A sensor mast is bolted down through a hollow tube of 6063-T6 aluminium, 50 mm high and 30 mm wide, with 2 mm walls and 3 mm corner radii. Something must keep the bolt from crushing that tube.

- An M8 bolt passes vertically, with its lock nut, 13 mm across flats, directly under the tube.
- Clamping force: 3 kN.
- Above the tube lies the deck sheet, which must stay flat.
- The part is joined for good to the tube, which can be drilled to suit within the flat of its top.
- Bolt and holes may be out of line by up to 1 mm.
- It is used outdoors, two to a robot, 80 a year.

The part is a strut round the bolt, as long as the tube is high: 50 mm. Its ends then lie flush, so the deck sheet stays flat and the nut bears on the strut instead of on a 2 mm wall.

It is sawn from round 6063-T6 tube, 16 mm across with a 3 mm wall. The alloy matches the bearer, so the two can be welded. The 10 mm bore gives the bolt 1 mm all round for misalignment, and still leaves a ring under a centred nut. Under 3 kN the section carries 3,000 / 122 = 25 MPa and the ring under the nut 3,000 / 54 = 56 MPa, or about 110 if the nut's chamfer leaves a face of only 11.6 mm. Whether metal softened by the weld bears that is to be tested. With the bolt 1 mm out of line, a face of 11.6 mm falls 0.2 mm short of the bore's edge on one side, and the nut bears lopsidedly. So a steel M8 washer, 16 mm across and 1.6 mm thick, must go under the nut; it laps the bore all round even then.

At 16 mm it also fits within the 24 mm flat of the tube's top, with 4 mm each side for the weld. The beads are dressed flush at both ends, or they would lift the deck sheet and tilt the nut. Tumbling takes off the saw's burrs.

The part in CadQuery (millimetres):

```python
"""Mast sleeve."""

import cadquery as cq

BEARER_H = 50
SLEEVE = {6: (12, 2.5), 8: (16, 3)}

screw = 8
length = BEARER_H

across, wall = SLEEVE[screw]
tube = (
    cq.Workplane("XY")
    .circle(across / 2)
    .circle(across / 2 - wall)
    .extrude(length)
)

result = tube
```
